- Keeps a small DC motor from sliding out of a sheet-metal gearbox wall. It is removed with a screwdriver when the motor burns out.
- Datum: motor axis, on the wall's outer face, which is level with the motor's rear.
- The rear has a bearing boss, 6.1 diameter and 1.6 high, that needs centring.
- Two live solder tags stand 3 out, 6.6 either side of the axis. Each is 0.4 thick and 2 tall, with its lead already soldered on.
- The wall has two M2 threads, 2 deep, 13.5 either side of the axis.
- The wall's flats take the motor's torque, so only its 17 g and knocks load this part.
- 30 a year, indoors.

Live tags pass right through this part, so it is acetal, which can't short them to the frame. Cut from 2 mm sheet, it needs no further work.

It measures 34 × 11 mm and spans the motor to the two threads through 2.2 mm holes. A 6.2 mm hole in the middle fits over the boss and centres the motor's rear. The 2 mm thickness covers the 1.6 mm boss and lets M2 × 4 screws use the full depth of thread.

Closed holes round the tags would trap the strap on the soldered leads. Instead, two notches 3 mm wide run in from one long edge to 2 mm past the axis, so it lifts off sideways past the wires. Above each notch 3.5 mm of strap remains, enough for a 17 g motor.

CAD program (CadQuery, mm):

```python
"""Motor strap. Centres the motor's rear boss and keeps the motor in; its notches let it come off past the soldered leads."""

import cadquery as cq

SIDES = (1, -1)  # toward +x, toward -x
M2_HOLE = 2.2
MOTOR_TAG_X = 6.6
MOTOR_BOSS_HOLE = 6.2
STRAP_L, STRAP_W, STRAP_T, STRAP_PITCH, STRAP_NOTCH = 34, 11, 2, 27, 3


strap = (
    cq.Workplane("XY")
    .box(STRAP_L, STRAP_W, STRAP_T, centered=(True, True, False))
    .edges("|Z")
    .fillet(2)
    .faces(">Z")
    .workplane(origin=(0, 0, 0))
    .hole(MOTOR_BOSS_HOLE)
    .rarray(STRAP_PITCH, 1, 2, 1)
    .hole(M2_HOLE)
    .pushPoints([(side * MOTOR_TAG_X, -STRAP_W / 2) for side in SIDES])
    .slot2D(STRAP_W + 1 + STRAP_NOTCH, STRAP_NOTCH, 90)
    .cutThruAll()
)

result = strap
```
